A cushion is wanted for the end of a wheel suspension's travel. The moving part is an aluminium tail with an open slot 14 mm wide; a fixed 12 mm rod stands in the slot. The cushion sits round the rod, one below the tail on a flat plate and one above it under a flat collar.

At rest the tail's underside is 16 mm above the plate, and it needs at least 8 mm of free travel before it touches. It lands with about 300 N. The upper cushion must stay where it is put on the rod while the collar is still off. A wheel brake limits you to 22 mm from the rod's axis. Indoors, some floor cleaner. 800 a year.

A plain flat ring answers all of it, and can be stamped from sheet with a cheap steel-rule die. EPDM stands floor cleaners and years of air.

The ring must bridge the 14 mm slot. At 30 mm outside diameter, about 300 mm² of it lies under the tail beside the slot, so 300 N presses it with roughly 1 MPa on average. It stays 7 mm clear of the brake.

Thickness is 6 mm: of the 16 mm below the tail that leaves 10 mm of free travel, more than the 8 asked.

The hole is 11.6 mm, 0.4 under the rod. The ring therefore grips, and the upper one stays in place until its collar is fitted. Both positions take the same piece.

The model, in FreeCAD:

```python
"""Buffer."""

import FreeCAD as App
import Part
from FreeCAD import Vector

ROD_D = 12
BUFFER_D = 30
BUFFER_T = 6
BUFFER_BORE = ROD_D - 0.4

bore = BUFFER_BORE
d = BUFFER_D
length = BUFFER_T

tube = Part.makeCylinder(d / 2, length)
tube = tube.cut(Part.makeCylinder(bore / 2, length + 2, Vector(0, 0, -1)))

result = tube
Part.show(result)
```
